The top of a robot arm's shoulder hub has a round opening, 148 mm across and 12 mm deep, through which fitters reach the cable harness and the joint's screws. Design what closes it. The hub's flat top is 181 mm across with a 4 mm rounded edge, and the mouth has a 1 mm chamfer. Six M4 threads, 7 mm deep, lie on a 161 mm circle round the same centre. The arm is hosed down and must reach IP65; the closure carries no other load, should leave nowhere for water to stand, and comes off for service. 400 a year.

Hose jets and repeated opening call for a seal that doesn't depend on how hard the screws are tightened. So I seal on the bore, with an O-ring of 2 mm cord round a spigot. The groove is 1.55 mm deep in a 147.9 mm spigot, which leaves 1.6 mm to the wall and squeezes the cord by a fifth. The spigot reaches 7 mm down and is only a ring 5 mm thick, since the middle would be dead weight.

The plate is 174 mm across, which keeps it on the flat part of the hub's top, and 4 mm thick. That takes 9 mm countersinks, so the heads lie flush and only their small sockets can hold water, with metal left under them. The screws stand outside the O-ring and need no seals of their own. A 2 mm radius softens the rim. Everything but the eight holes is round, so it is turned from 6061.

With the screws out, the O-ring still grips the bore, and the low, rounded rim gives fingers no hold. So two M4 threads go right through the plate, opposite each other on the 161 mm circle and midway between screws. M4 screws turned into them push against the hub's top and raise the lid; in service, 4 mm long set screws fill them, so that they hold no more water than the other sockets.

The model, in build123d:

```python
"""Hub lid."""

import math
from build123d import *

CLEAR = {2.5: 2.9, 3: 3.4, 4: 4.5, 5: 5.5, 6: 6.6, 8: 9}


def polar(r, angle):
    return r * math.cos(math.radians(angle)), r * math.sin(math.radians(angle))


def circle(d, count, start=0):
    """Points on a bolt circle."""
    return [polar(d / 2, start + 360 * k / count) for k in range(count)]


def outline(corners, plane=Plane.XY):
    """A face through corners (x, y), or (x, y, radius) where one is rounded."""
    edges, ends = [], []
    for before, here, after in zip(corners[-1:] + corners[:-1], corners, corners[1:] + corners[:1]):
        at = Vector(here[:2])
        if len(here) == 2 or not here[2]:
            ends.append((at, None, at))
            continue
        a, b = (Vector(before[:2]) - at).normalized(), (Vector(after[:2]) - at).normalized()
        half = math.radians(a.get_angle(b)) / 2
        run = here[2] / math.tan(half)
        ends.append((at + a * run, at + (a + b).normalized() * (here[2] / math.sin(half) - here[2]), at + b * run))
    for (start, mid, end), following in zip(ends, ends[1:] + ends[:1]):
        if mid is not None:
            edges.append(Edge.make_three_point_arc(start, mid, end))
        if (following[0] - end).length > 1e-6:
            edges.append(Edge.make_line(end, following[0]))
    return plane * Face(Wire(edges))


def spun(profile, x=0, seam=0):
    """A solid of revolution from corners (r, z) about the upright axis at x."""
    return Pos(x, 0, 0) * Rot(0, 0, seam) * Solid.revolve(outline(profile, Plane.XZ), 360, Axis.Z)


HUB_MOUTH = 148
HUB_LID_SCREWS = circle(161, 6, 30)
HUB_LID_JACKS = circle(161, 2)  # M4 threads; screws in them push the lid off its O-ring's grip


def lid_profile(mouth, crown):
    """A lid whose spigot has an O-ring groove for a 2 mm cord; z = 0 is the face that it lies on."""
    r = mouth / 2 - 0.05
    return [(0, 0), (r - 5, 0), (r - 5, -7), (r - 0.7, -7), (r, -6.3), (r, -5), (r - 1.55, -5), (r - 1.55, -2.3), (r, -2.3), (r, 0), *crown]


HUB_LID_D = 174
HUB_LID_T = 4
HUB_LID_SINK = 9
HUB_LID_PROFILE = lid_profile(HUB_MOUTH, [(HUB_LID_D / 2, 0), (HUB_LID_D / 2, HUB_LID_T, 2), (0, HUB_LID_T)])

with BuildPart() as lid:
    add(spun(HUB_LID_PROFILE))
    with Locations(*((x, y, HUB_LID_T) for x, y in HUB_LID_SCREWS)):
        CounterSinkHole(CLEAR[4] / 2, HUB_LID_SINK / 2, HUB_LID_T, 90)
    with Locations(*HUB_LID_JACKS):
        Hole(4 / 2)

result = lid.part
```
